Where the lead leaves a small servo's case, something has to close the opening, keep a pull off the solder joints and stop the lead from kinking at the edge.

Datum: the case's outer face, with the lead running straight out. The wall is 1.1 mm thick. Its notch is 2.8 mm high and 4.6 mm wide at the open side, narrowing by 5° a side toward the bottom; a second case part closes the open side flat. The lead is a flat ribbon of three 1 mm cores, 3×1 mm, threaded through before it is soldered. The inside of a boat's hull is damp, at -10 to 50 °C. Make it for 200,000 servos a year, one in each.

It has to seal by being squeezed and still bend at -10 °C, so I mould it in silicone.

The neck has the notch's own tapered shape but is 0.15 mm larger all round, so closing the case compresses it. Flanges 0.8 mm thick and 5.8 × 4.0 mm stand on both sides of the wall, 1.15 mm apart, and take a pull in either direction.

The ribbon's slot is 2.85 × 0.85 mm, which is 0.15 mm under the lead each way. It grips the lead along nearly the whole length, with no clip or knot. A funnel at the outer end helps to thread the ribbon in.

Outside, a tail 5 mm long tapers from 4.8 × 3 mm. It gets softer toward its end, so the lead bends in a curve and not at the wall. Three low ribs run round it. The mould parts along the lead, with a side core for the slot.

The model, in build123d:

```python
"""Cable grommet. The lead leaves the case toward -X; the origin is in the outer face of the case, in the middle of the notch, whose open side is toward +Z."""

import math
from build123d import *

LEAD_IN = 0.3
FIT = 0.05  # play of the wall between the flanges
CASE_WALL = 1.1
NOTCH_W, NOTCH_H, NOTCH_TAPER = 4.6, 2.8, 5
CORE_D = 1
GROMMET_RIM, GROMMET_FLANGE_T, GROMMET_SQUEEZE, LEAD_SQUEEZE = 0.6, 0.8, 0.15, 0.15
TAIL_L, TAIL_W, TAIL_H, TAIL_TAPER, TAIL_RIBS, TAIL_RIB_PITCH, TAIL_RIB_T, TAIL_RIB_H = 5, 4.8, 3, 3, 3, 1.4, 0.7, 0.3


def notch_plan(grow=0):
    """The lead's notch seen along X, about its middle."""
    with BuildSketch() as plan:
        Trapezoid(NOTCH_W + 2 * grow, NOTCH_H + 2 * grow, 90 - NOTCH_TAPER, rotation=180)
    return plan.sketch


def lead_slot(grow=0):
    """The grommet's slot, which is narrower than the ribbon and grips it."""
    with BuildSketch() as slot:
        SlotOverall(3 * CORE_D - LEAD_SQUEEZE + 2 * grow, CORE_D - LEAD_SQUEEZE + 2 * grow)
    return slot.sketch


wall, slot, funnel = CASE_WALL + FIT, lead_slot(), lead_slot(LEAD_IN)
with BuildPart() as grommet:
    extrude(Plane.YZ * notch_plan(GROMMET_SQUEEZE), wall, dir=(1, 0, 0))
    for x in (wall, -GROMMET_FLANGE_T):
        with BuildSketch(Plane.YZ.offset(x)):
            RectangleRounded(NOTCH_W + 2 * GROMMET_RIM, NOTCH_H + 2 * GROMMET_RIM, GROMMET_RIM)
        extrude(amount=GROMMET_FLANGE_T)
    # Tapered tail with ribs
    with BuildSketch(Plane.YZ.offset(-GROMMET_FLANGE_T)):
        RectangleRounded(TAIL_W, TAIL_H, TAIL_H / 3)
    extrude(amount=-TAIL_L, taper=TAIL_TAPER)
    for along in (TAIL_RIB_PITCH * (k + 1) for k in range(TAIL_RIBS)):
        grow = TAIL_RIB_H - along * math.tan(math.radians(TAIL_TAPER))
        with BuildSketch(Plane.YZ.offset(-GROMMET_FLANGE_T - along)):
            RectangleRounded(TAIL_W + 2 * grow, TAIL_H + 2 * grow, TAIL_H / 3 + grow)
        extrude(amount=TAIL_RIB_T)
    # Slot, with a funnel at the tail where the lead goes in
    extrude(Plane.YZ * slot, 2 * TAIL_L, both=True, mode=Mode.SUBTRACT)
    tail_x = -GROMMET_FLANGE_T - TAIL_L
    loft([Plane.YZ.offset(tail_x) * funnel, Plane.YZ.offset(tail_x + 2 * LEAD_IN) * slot], mode=Mode.SUBTRACT)

result = grommet.part
```
